- Closes the hatch under a prosthetic forearm and carries its battery, which comes out with it.
- Datum: elbow axis; lengths run toward the wrist, heights from the forearm's long axis.
- Hatch: 7 to 118 mm along, 46 mm wide, 7 mm corners. The outside continues the forearm's curved skin, which is 2 mm thick.
- Battery: 120 g, hard case, 73 to 115 mm along. Its underside lies at −39 mm and is flat from 10.7 mm on one side of the middle to 11.8 on the other.
- Two tabs in the forearm hold M2.5 threaded inserts on the middle line: at 18 mm along with its face at −34.5, and at 120 mm with its face at −40.2.
- Ahead of the hatch the skin has a finger notch, 14 mm across and 9 long, centred at 120 mm.
- Knocks, sweat, a table's edge. Opened at service only.
- 50 a year.

Its outside is a piece of the forearm's own curve, which printing in PA12 gives at no extra cost. It is lacquered like the rest. The edge stands 0.3 mm back from the hatch all round, and the wall matches the skin at 2 mm. Only under the rear tab does it thin, to 1.2 mm at the elbow-side edge, where the tab backs it.

The battery's flat lies above a curved wall, so two ribs rise to it, 4 mm wide and 36 long, at 8 mm either side of the middle. There they stay on the flat and clear of the case's rounded edge. The case is bonded to their 288 mm² of top.

A lug, 2.2 mm thick, reaches forward into the finger notch and forms its floor. The forward screw goes through it, so no second opening is needed in the forearm. The other screw stands near the elbow end, in a 7.4 mm boss. Both are countersunk M2.5. The forward head lies below the surface, where it can't scratch a table.

So does the rear head. It lies level under a sloping skin, so its elbow-side rim sets the height: at −37.9 mm that rim would stand over 0.3 mm proud. At −37.3 it lies nearly 0.3 mm below the skin. The boss starts at −37.1, low enough to root in the wall all round.

The model, in CadQuery:

```python
"""Battery cover. The pack is bonded to its ribs. It is charged in the arm, and renewed with the cover."""

import math
import cadquery as cq

CLEAR = {2: 2.4, 2.5: 2.9, 3: 3.4, 4: 4.5}
FOREARM_L, FOREARM_DROP, FOREARM_WALL, WRIST_D = 270, 10, 2, 50
BALL_R = 34
BALL_HALF = 33
BALL_N = 2.3
SEAM = 0.3
FOREARM = ((0, -BALL_HALF, BALL_HALF, -BALL_R, 13, (3, BALL_N), 0), (15, -33.5, 33.5, -37.5, 13, (3, 2.4), -2),
           (32, -34, 34, -41, 13.2, (3, 2.5), -5), (52, -35, 35, -42.5, 19, 2.6, -8), (75, -35, 35, -43.5, 25, (2.4, 2.6), -9),
           (105, -34, 34, -44.5, 27.5, (2.3, 2.6), -9), (140, -31, 31, -43.5, 25, (2.2, 2.4), -10), (175, -27.5, 27.5, -41.5, 20, 2.1, -11),
           (212, -25.5, 25.5, -38.5, 15.5, 2, -11), (245, -25, 25, -36, 15, 2, -10.5),
           (FOREARM_L, -WRIST_D / 2, WRIST_D / 2, -WRIST_D / 2 - FOREARM_DROP, WRIST_D / 2 - FOREARM_DROP, 2, -FOREARM_DROP))
COVER_X, COVER_W, COVER_R, COVER_NOTCH, COVER_NOTCH_X = (7, 118), 46, 7, (14, 9), 120
COVER_SCREWS, COVER_TAB_T = ((18, 0, -37.3, -34.5), (COVER_NOTCH_X, 0, -42.4, -40.2)), 4.5  # x, y, height of the head and of the tab
CELL_L = 35
PACK_L = CELL_L + 7
PACK_EDGE_R = 3
BATTERY_AT = (94, 21.8, -39)
BATTERY_RIBS = (-8, 8)
FAR = 400


def section(x, y0, y1, z0, z1, n, mid):
    """The outline across X at x: y0 to y1 wide at height mid, z0 to z1 high; n (above, below): 2 an ellipse, 6 nearly square."""
    y, half, edges = (y0 + y1) / 2, (y1 - y0) / 2, []
    for high, power in zip((z1 - mid, z0 - mid), n):
        turns = [k * math.pi / 400 for k in range(401)]
        rise = [abs(math.sin(t)) ** (2 / power) if 0 < k < 400 else 0 for k, t in enumerate(turns)]
        fine = [cq.Vector(x, y + half * math.copysign(abs(math.cos(t)) ** (2 / power), math.cos(t)), mid + high * r)
                for t, r in zip(turns, rise)]
        run = [0]
        for a, b in zip(fine, fine[1:]):
            run.append(run[-1] + (b - a).Length)
        points = [fine[0]]
        for k in range(1, 12):
            s = run[-1] * k / 12
            i = sum(r <= s for r in run) - 1
            points.append(fine[i] + (fine[i + 1] - fine[i]) * ((s - run[i]) / (run[i + 1] - run[i])))
        points.append(fine[-1])
        ways = [cq.Vector(0, 0, math.copysign(run[-1] / 12, way * high)) for way in (1, -1)]
        edges.append(cq.Edge.makeSpline(points, tangents=ways, parameters=list(range(13)), scale=False))
    return cq.Wire.assembleEdges(edges)


def even(rows, count):
    """Rows at even steps, on curves that pass through the given ones and never overshoot them."""
    flat = [(*r[:5], *(r[5] if isinstance(r[5], tuple) else (r[5], r[5])), r[6]) for r in rows]
    steps = [math.hypot(b[0] - a[0], max(abs(v - u) for u, v in zip(a[1:5], b[1:5]))) for a, b in zip(flat, flat[1:])]
    rates = [[(v - u) / h for u, v in zip(a, b)] for a, b, h in zip(flat, flat[1:], steps)]
    slopes = [rates[0], *([2 * p * q / (p + q) if p * q > 0 else 0 for p, q in zip(a, b)] for a, b in zip(rates, rates[1:])), rates[-1]]
    out = []
    for i in range(count):
        s, k = i * sum(steps) / (count - 1), 0
        while k < len(steps) - 1 and s > steps[k]:
            s, k = s - steps[k], k + 1
        t, h = s / steps[k], steps[k]
        r = [(1 + 2 * t) * (1 - t) ** 2 * a + t * (1 - t) ** 2 * h * p + t * t * (3 - 2 * t) * b + t * t * (t - 1) * h * q
             for a, b, p, q in zip(flat[k], flat[k + 1], slopes[k], slopes[k + 1])]
        out.append((*r[:5], (r[5], r[6]), r[7]))
    return out


def body(rows, wall=0.0, count=20):
    """A smooth solid along X through rows (x, y0, y1, z0, z1, n, mid). With wall: the room inside, open at both ends."""
    if wall:
        near = [(rows[max(k - 1, 0)], rows[min(k + 1, len(rows) - 1)]) for k in range(len(rows))]
        rows = [(r[0], *(r[i] + wall * math.hypot(1, (b[i] - a[i]) / (b[0] - a[0])) * (1 if i % 2 else -1) for i in range(1, 5)), *r[5:])
                for r, (a, b) in zip(rows, near)]
        rows = [(rows[0][0] - 1, *rows[0][1:]), *rows[1:-1], (rows[-1][0] + 1, *rows[-1][1:])]
    return cq.Workplane(obj=cq.Solid.makeLoft([section(*r) for r in even(rows, count)]))


def brick(x, y, z):
    """A box from three (from, to) spans."""
    return cq.Workplane("XY", origin=(x[0], y[0], z[0])).box(x[1] - x[0], y[1] - y[0], z[1] - z[0], centered=False)


def sunk(d, start, length):
    """A clearance hole up from start for an ISO 10642 screw of size d, with its countersink and room for the head below."""
    head, hole = 2.24 * d / 2, CLEAR[d] / 2
    return (
        cq.Workplane("XZ", origin=start)
        .polyline([(0, -2), (head, -2), (head, 0), (hole, head - hole), (hole, length), (0, length)])
        .close()
        .revolve(360, (0, 0), (0, 1))
    )


def cover_tab(x, y, z, grow=0.0):
    """The tab behind the cover that takes one of its screws."""
    span = (2, x + 4.5 + grow) if x < sum(COVER_X) / 2 else (x - 4.5 - grow, x + 13)
    return brick(span, (y - 4.5 - grow, y + 4.5 + grow), (z, z + COVER_TAB_T))


x, _, z = BATTERY_AT
reach, (*_, floor, top) = PACK_L / 2 - PACK_EDGE_R, COVER_SCREWS[1]

cover = (
    cq.Workplane("XY", origin=(sum(COVER_X) / 2, 0, -60))
    .rect(COVER_X[1] - COVER_X[0] - 2 * SEAM, COVER_W - 2 * SEAM)
    .extrude(40)
    .edges("|Z")
    .fillet(COVER_R - SEAM)
    .intersect(body(FOREARM))
    .cut(body(FOREARM, FOREARM_WALL))
)

room = body(FOREARM, FOREARM_WALL / 2)
for y in BATTERY_RIBS:
    cover = cover.union(brick((x - reach, x + reach), (y - 2, y + 2), (-FAR, z)).intersect(room))

# The finger notch ahead of the cover; its floor is the cover's lug.
lug = (
    cq.Workplane("XY", origin=(COVER_NOTCH_X, 0, floor))
    .slot2D(COVER_NOTCH[0] - 2 * SEAM, COVER_NOTCH[1] - 2 * SEAM, 90)
    .extrude(top - floor)
)
cover = cover.union(
    brick((x + reach, COVER_X[1] - SEAM), (-COVER_NOTCH[1] / 2, COVER_NOTCH[1] / 2), (floor - 1, top))
).union(lug)

for x, y, head, tab in COVER_SCREWS:
    boss = cq.Workplane("XY", origin=(x, y, head + 0.2)).circle(7.4 / 2).extrude(tab - head - 0.2)
    cover = cover.union(boss)
for x, y, head, tab in COVER_SCREWS:
    cover = cover.cut(cover_tab(x, y, tab, SEAM)).cut(sunk(2.5, (x, y, head), tab - head))

result = cover
```
